Lower half of a server backup battery's permanently closed case. Millimetres from the underside's centre: x along, y across, z up.

- Holder: bands 1.5 long at both ends, 80 x 37.5 overall (+0/−0.3). A 0.1 label between them stays lower. Key: x −40.8, y −18 to −11, z 5.15 to 7.15.
- Cell: x −36.5 to 13.5, then a 0.25 insulator on its cap; 33.8 wide about y 0.15, underside z 1.9 on 0.6 tape; pushes 250 N endways. A fuse covers its −x end within y ±11.2. From it the positive lead, on a film, rounds the −y corner and follows that side, z 4.15 to 10.15 and out to y −17.05, then drops to the board.
- Board: z 2.6 to 3.6, x 15.25 to 37.75, 33.4 wide; nose 13.6 wide to x 38.8. Hole 2.6 and slot at x 34.5, y −11.5 and 11.5. Plug load 50 N along x.
- Socket: 8 wide, z 3.6 to 7.0, mouth x 38.9.
- Cover: rim z 7.25; tongue 0.5 thick outside x ±38.7, y ±17.35, down to z 6.45, absent at the socket.
- V-0; one-way tools; 200,000 yearly.

The base locates the cell, board and cover and takes the plug's load, so one PC-ABS V0 moulding carries their seats. Its rim is at z 7.15. The key and the socket's window both run up to that rim, so the tool needs no slide.

Two 2.5 mm pegs pass through the board and are staked into 4.2 mm heads. At 50 N they see 5 MPa. Ribs 0.6 mm high seat the board.

The floor is 1.0 mm under the cell and 1.7 mm under the board. A cross rib stops the cell's cap with 0.25 mm of play. Four ribs beside the fuse stop its other end; they touch about 5.2 mm² of can, so 250 N gives 48 MPa. Two ribs at the side guide the cell.

A step 0.65 wide and 0.7 deep takes the cover's tongue. The weld ridge melts into the 0.15 mm left beside it. The end wall thins to 0.9 mm round the board's nose.

The model, in FreeCAD:

```python
"""Base. As staked and welded. Two pegs take the plug's push and pull, and their heads clamp the board to its seats."""

import FreeCAD as App
import Part
from FreeCAD import Vector
from math import copysign, radians, sqrt, tan

LENGTH, WIDTH, HEIGHT = 80, 37.5, 14.4  # over the lips, as welded
LIP, PROUD, LIP_R, LIP_EDGE_R = 1.5, 0.3, 0.7, 0.4
EDGE_R = 2
DRAFT, RIB_DRAFT = 1, 0.5
SEAM = 0.1  # stays between the rims, so that the weld closes on the tongue and not on the thin outer wall
LUG_OUT, LUG_W, LUG_H, LUG_Y = 0.8, 7, 2, -14.5
FLOOR, WALL, END_WALL = 1, 1.1, 1.3
BAY_FLOOR = 1.7  # over and under the board, where no cell backs a thumb's push
CORNER_R, FLOOR_R, ROOT_R = 1, 0.8, 0.3  # inside the case
STEP_W, STEP_H, STEP_PLAY = 0.65, 0.7, 0.15  # step joint; its play takes the melt
STEP_BREAK = 16.5  # no joint across the socket
RIDGE_W, RIDGE_H, RIDGE_ANGLE = 0.4, 0.3, 60  # energy director on the step; the weld melts all of it
RIB, RIB_H, PLAY = 1, 1.8, 0.25  # cross rib at the cell's cap
STOP_YS, STOP_H = (12, 14.5), 2.6  # ribs at the cell's base
GUIDE_PITCH, GUIDE_PLAY = 30, 0.1  # ribs at the cell's side
SEAT_XS, SEAT_H = (23, 34.5), 0.6  # ribs under the board
PEG_D = 2.5
PEG_Y = 11.5
HEAD_D, HEAD_H = 4.2, 1.2  # as staked
WINDOW_W, WINDOW_SILL, WINDOW_DRAFT = 8.8, 0.1, 3  # just passes the plug; the sill lies below the board's top
FLARE_W, FLARE_DEPTH = 11, 0.4  # leads the plug in, and lets a fingernail reach its flange
JAMB_R = 0.001  # all but sharp at the rim; the draft widens it downward
NICHE_W, NICHE_WALL = 14.5, 0.9  # inside the end wall, for the board's nose
SHEET_T = 0.25
CELL_L = 50
CELL_W = 33.8
CELL_X, CELL_Y = -36.5, 0.15  # cell, insulator and long lead are centred together
BOARD_T = 1
RIM_Z = (HEIGHT - SEAM) / 2
FLOOR_Z, BAY_Z = PROUD + FLOOR, PROUD + BAY_FLOOR
BODY_W = WIDTH - 2 * PROUD
ROOM_L, ROOM_W = LENGTH - 2 * END_WALL, BODY_W - 2 * WALL
TONGUE_W = STEP_W - STEP_PLAY
CELL_MID, CAP_X = CELL_X + CELL_L / 2, CELL_X + CELL_L
RIB_X = CAP_X + SHEET_T + PLAY + RIB / 2
BOARD_Z = BAY_Z + SEAT_H
BOARD_TOP = BOARD_Z + BOARD_T
PEGS = [(SEAT_XS[1], side * PEG_Y) for side in (-1, 1)]
EPS = 0.01  # for picking edges


def rect(length, width, radius=0, x=0, y=0):
    """Corners (x, y, radius) of a rectangle about a centre, counterclockwise."""
    return [
        (x - length / 2, y - width / 2, radius),
        (x + length / 2, y - width / 2, radius),
        (x + length / 2, y + width / 2, radius),
        (x - length / 2, y + width / 2, radius),
    ]


def wire(corners, z, inset=0):
    """Closed wire round the corners at height z, moved inward by the inset."""
    points = [Vector(x, y, z) for x, y, _ in corners]
    stations = []
    for i, (_, _, radius) in enumerate(corners):
        a = (points[i] - points[i - 1]).normalize()
        b = (points[(i + 1) % len(points)] - points[i]).normalize()
        turn = a.cross(b).z
        bend = 1 + a.dot(b)
        p = points[i] + Vector(-a.y - b.y, a.x + b.x, 0) * (inset / bend)
        if radius:
            r = radius - copysign(inset, turn)  # inner corners grow, outer corners shrink
            reach = r * abs(turn) / bend
            sag = r * (1 / sqrt(bend / 2) - 1)
            stations.append((p - a * reach, p + (b - a).normalize() * sag, p + b * reach))
        else:
            stations.append((p,))
    edges = []
    for before, here in zip(stations[-1:] + stations[:-1], stations):
        edges.append(Part.LineSegment(before[-1], here[0]).toShape())
        if len(here) > 1:
            edges.append(Part.Arc(*here).toShape())
    return Part.Wire(edges)


def drafted(corners, z, height, draft=DRAFT):
    """Solid that narrows from its outline at z; a negative height goes down."""
    inset = abs(height) * tan(radians(draft))
    return Part.makeLoft([wire(corners, z), wire(corners, z + height, inset)], True, True)


def sunk(corners, depth, draft=DRAFT):
    """The outline, taken down from the rim with draft."""
    return drafted(corners, RIM_Z, -depth, draft)


def room_outline(out=0):
    """The room's outline at the rim, moved out into the wall."""
    return rect(ROOM_L + 2 * out, ROOM_W + 2 * out, CORNER_R + out)


def bottom_edges(solid):
    """The edges of the solid's lowest face."""
    z = solid.BoundBox.ZMin + EPS
    return [e for e in solid.Edges if e.BoundBox.ZMax < z]


def round_sides(solid, radius):
    """Round the two bottom edges that run along X."""
    return solid.makeFillet(radius, [e for e in bottom_edges(solid) if abs(e.CenterOfMass.y) > WIDTH / 4])


def half_form():
    """Solid outer form of a case half: round long edges between two lips."""
    lip = round_sides(sunk(rect(LIP, WIDTH, x=(LENGTH - LIP) / 2), RIM_Z), LIP_R)
    end = max(lip.Faces, key=lambda f: f.CenterOfMass.x)
    lip = lip.makeFillet(LIP_EDGE_R, [e for e in end.Edges if e.CenterOfMass.z < RIM_Z - EPS])
    form = round_sides(sunk(rect(LENGTH - LIP, BODY_W), RIM_Z - PROUD), EDGE_R)
    return form.fuse([lip, lip.mirror(Vector(0, 0, 0), Vector(1, 0, 0))]).removeSplitter()


def base_form():
    """The half form with its corner lug, a key for the server's holder."""
    lug = rect(2 * LUG_OUT, LUG_W, LIP_EDGE_R, -LENGTH / 2, LUG_Y)
    return half_form().fuse(sunk(lug, LUG_H)).removeSplitter()


def chamber(floor_z, side):
    """The room on one side of the cross rib."""
    room = sunk(room_outline(), RIM_Z - floor_z)
    room = room.makeFillet(FLOOR_R, bottom_edges(room))
    keep = Part.makeBox(LENGTH, WIDTH, HEIGHT, Vector(RIB_X + (side - 1) * LENGTH / 2, -WIDTH / 2, 0))
    return room.common(keep)


def hollow(form):
    """A case half, open upward, with the ribs that stop the cell at both ends."""
    half = form.cut(chamber(FLOOR_Z, -1)).cut(chamber(BAY_Z, 1)).removeSplitter()

    cross_rib = drafted(rect(RIB, ROOM_W + WALL / 2, x=RIB_X), FLOOR_Z, RIB_H)
    half = half.fuse(cross_rib)
    # the roots at the side walls; the fillets run on along the floor
    near = App.BoundBox(
        RIB_X - RIB, -WIDTH / 2, FLOOR_Z - ROOT_R,
        RIB_X + RIB, WIDTH / 2, FLOOR_Z + RIB_H + ROOT_R,
    )
    half = half.makeFillet(ROOT_R, [
        e for e in half.Edges
        if near.isInside(e.CenterOfMass) and abs(e.CenterOfMass.y) > WIDTH / 4
    ])

    stop_l = CELL_X + (LENGTH - END_WALL) / 2
    stops = [
        drafted(rect(stop_l, RIB, x=CELL_X - PLAY - stop_l / 2, y=side * y), FLOOR_Z, STOP_H)
        for y in STOP_YS for side in (-1, 1)
    ]
    half = half.fuse(stops)
    # the roots at the end wall
    near = App.BoundBox(
        -ROOM_L / 2 - FLOOR_R, -WIDTH / 2, FLOOR_Z,
        -ROOM_L / 2 + 0.8 * FLOOR_R, WIDTH / 2, FLOOR_Z + STOP_H + ROOT_R,
    )
    return half.makeFillet(ROOT_R, [
        e for e in half.Edges
        if near.isInside(e.CenterOfMass)
        and any(abs(abs(e.CenterOfMass.y) - y) < 0.6 * RIB for y in STOP_YS)
    ])


def weld_band(inner, outer, height):
    """A band round the rim, measured from the wall's inside, and broken at the window."""
    z = RIM_Z - STEP_H
    up = Vector(0, 0, height)
    band = Part.Face(wire(room_outline(outer), z)).extrude(up)
    core = Part.Face(wire(room_outline(inner), z)).extrude(up)
    gap_w = STEP_BREAK + 2 * STEP_PLAY
    gap = Part.makeBox(4 * END_WALL, gap_w, height, Vector(LENGTH / 2 - 2 * END_WALL, -gap_w / 2, z))
    return band.cut(core).cut(gap)


def tray():
    """The base without its pegs and its weld ridge."""
    # takes the cover's tongue
    step = room_outline(STEP_W)
    step_x, break_x = step[1][0], LENGTH / 2 - 2 * END_WALL
    step[2:2] = [
        (step_x, -STEP_BREAK / 2, 0),
        (break_x, -STEP_BREAK / 2, 0),
        (break_x, STEP_BREAK / 2, 0),
        (step_x, STEP_BREAK / 2, 0),
    ]
    # guides keep the positive lead clear of the weld
    guide_y = CELL_Y - CELL_W / 2 - GUIDE_PLAY - WALL / 4
    guides = [
        drafted(rect(RIB, WALL / 2, x=CELL_MID + side * GUIDE_PITCH / 2, y=guide_y), FLOOR_Z, STOP_H, RIB_DRAFT)
        for side in (-1, 1)
    ]
    # board seats
    seats = [drafted(rect(RIB, ROOM_W + WALL / 2, x=x), BAY_Z, SEAT_H) for x in SEAT_XS]
    for x, y in PEGS:
        foot = Vector(x, y, BAY_Z)
        pad = Part.makeCone(HEAD_D / 2, HEAD_D / 2 - SEAT_H * tan(radians(DRAFT)), SEAT_H, foot)
        seats.append(pad.rotated(foot, Vector(0, 0, 1), 90))  # its seam lies inside the rib
    niche = rect(2 * END_WALL, NICHE_W, ROOT_R, x=LENGTH / 2 - NICHE_WALL - END_WALL)
    # the flare runs on past the end wall
    window_x, flare_y = LENGTH / 2, FLARE_W - WINDOW_W / 2
    window = [
        (window_x - 2 * END_WALL, -WINDOW_W / 2, 0),
        (window_x - FLARE_DEPTH, -WINDOW_W / 2, JAMB_R),
        (window_x + FLARE_DEPTH, -flare_y, 0),
        (window_x + FLARE_DEPTH, flare_y, 0),
        (window_x - FLARE_DEPTH, WINDOW_W / 2, JAMB_R),
        (window_x - 2 * END_WALL, WINDOW_W / 2, 0),
    ]
    return (
        hollow(base_form())
        .cut(sunk(step, STEP_H))
        .fuse(guides)
        .fuse(seats)
        .removeSplitter()
        .cut(sunk(niche, RIM_Z - BAY_Z))
        .cut(sunk(window, RIM_Z - BOARD_TOP + WINDOW_SILL, WINDOW_DRAFT))
        .removeSplitter()
    )


ridge_section = RIDGE_H * (RIDGE_W - RIDGE_H * tan(radians(RIDGE_ANGLE / 2)))
pegs = [Part.makeCylinder(PEG_D / 2, BOARD_T, Vector(x, y, BOARD_Z)) for x, y in PEGS]
heads = [Part.makeCylinder(HEAD_D / 2, HEAD_H, Vector(x, y, BOARD_TOP)) for x, y in PEGS]

result = (
    tray()
    .fuse(weld_band(TONGUE_W, STEP_W, ridge_section / STEP_PLAY))  # the ridge has run into the play beside the tongue
    .fuse(pegs)
    .fuse(heads)
    .removeSplitter()
)
Part.show(result)
```
